A turning spindle leaves the top of an antenna arm through a lip seal. We need a cover that keeps the seal in its seat and shields it from above.

Take the seat block's top face as datum, with the spindle's axis at its centre. The block is 70 mm by 100 mm there, with M4 threads at (±30, ±42). The seal is 55 mm across and lies flush with the face. The spindle is 40 mm thick at this height, and it widens to a 58 mm hub whose underside turns 4 mm above the face. The cover goes on before the hub's load plate, from below the hub.

It carries no load but the odd push of the seal. The arm tilts through 100° in a dry room, in plain view. Quantity: 40 a year.

Only 4 mm lies between seat and hub, so this is a flat sheet: 3 mm of 5052-H32, which leaves 1 mm under the turning hub.

The bore is 44 mm. It clears the spindle by 2 mm all round and overlaps the seal's rim by 5.5 mm, so the seal cannot walk out of its seat.

The outline follows the block's 70 × 100 mm top, with no ledge for dust. Four 4.5 mm holes match the threads. They lie 52 mm from the axis, well outside the hub, so the screw heads may stand proud and the sheet needs no countersinks.

Outline, bore and holes are all plain cuts, so the laser makes the part in one pass.

The part in CadQuery (millimetres):

```python
"""Seal plate."""

import cadquery as cq


def four(x, y):
    return [(x, y), (-x, y), (-x, -y), (x, -y)]


CLEAR = {2: 2.4, 3: 3.4, 4: 4.5, 5: 5.5, 6: 6.6, 8: 9}
panel_t = 3
arm_w = 100
crown_w = 70
crown_screws = four(30, 42)
seal_plate_bore = 44

result = (
    cq.Workplane("XY")
    .rect(crown_w, arm_w)
    .extrude(panel_t)
    .faces(">Z")
    .workplane(origin=(0, 0, panel_t))
    .hole(seal_plate_bore)
    .pushPoints(crown_screws)
    .hole(CLEAR[4])
)
```
